Please design the former for the primary winding of a 25 kHz power transformer, which sits in a benchtop plasma generator. It slides over one round leg of a ferrite core before the core's second half closes it in.

The leg is 28 mm across, and the space between the lower and upper yokes is 76 mm. Ferrite is sintered, so both sizes vary by 2%. The yokes must meet the legs, not the former. The core is earthed.

The winding is a single layer of 24 turns of litz. It takes 66 mm of length and 3 mm of build, weighs about 50 g, and carries 10 A at up to 310 V. Keep at least 6 mm of surface between it and the yokes. The next coil leaves you a radius of 30 mm round the leg's axis.

Air in the cabinet reaches about 61 °C, and vans give shocks of 5 g. The yearly number is 400.

A closed metal tube round the leg would act as a shorted turn, so the former must insulate. It is turned from glass-epoxy tube (G10), which needs no mould at 400 a year and stands the warmth of the winding.

The core's tolerance sets the fit. A leg 2% over size measures 28.6 mm, and the bore of 29.5 mm still passes it. A window 2% short measures 74.5 mm, so the former is 74 mm long and the yokes close on the legs.

Two cheeks of 4 mm leave exactly the 66 mm that the layer needs. They are 45 mm across and stand 3 mm above the wire. From wire to yoke the surface path is therefore 3 + 4 = 7 mm.

Under the wire the wall is 1.75 mm thick. It carries only 0.05 x 5 x 9.81 = 2.5 N in a shock, so insulation and turning decide it, not strength. The winding's room is cut while the wall is still thick, and the bore is finished afterwards.

The model, in OpenSCAD:

```openscad
// Primary bobbin.

$fn = 96;

BOBBIN_BORE = 29.5;
BOBBIN_L = 74;
PRIMARY_IN = 33;
CHEEK_D = 45;
CHEEK_T = 4;

// A turned piece, from the [diameter, z] corners of its half section.
module turned(outline) {
    rotate_extrude()
        polygon([for (p = outline) [p[0] / 2, p[1]]]);
}

module ring(outside, bore, start, end) {
    turned([[bore, start], [outside, start], [outside, end], [bore, end]]);
}

eps = 0.01;

difference() {
    ring(CHEEK_D, BOBBIN_BORE, 0, BOBBIN_L);
    ring(CHEEK_D + 2 * eps, PRIMARY_IN, CHEEK_T, BOBBIN_L - CHEEK_T);
}
```
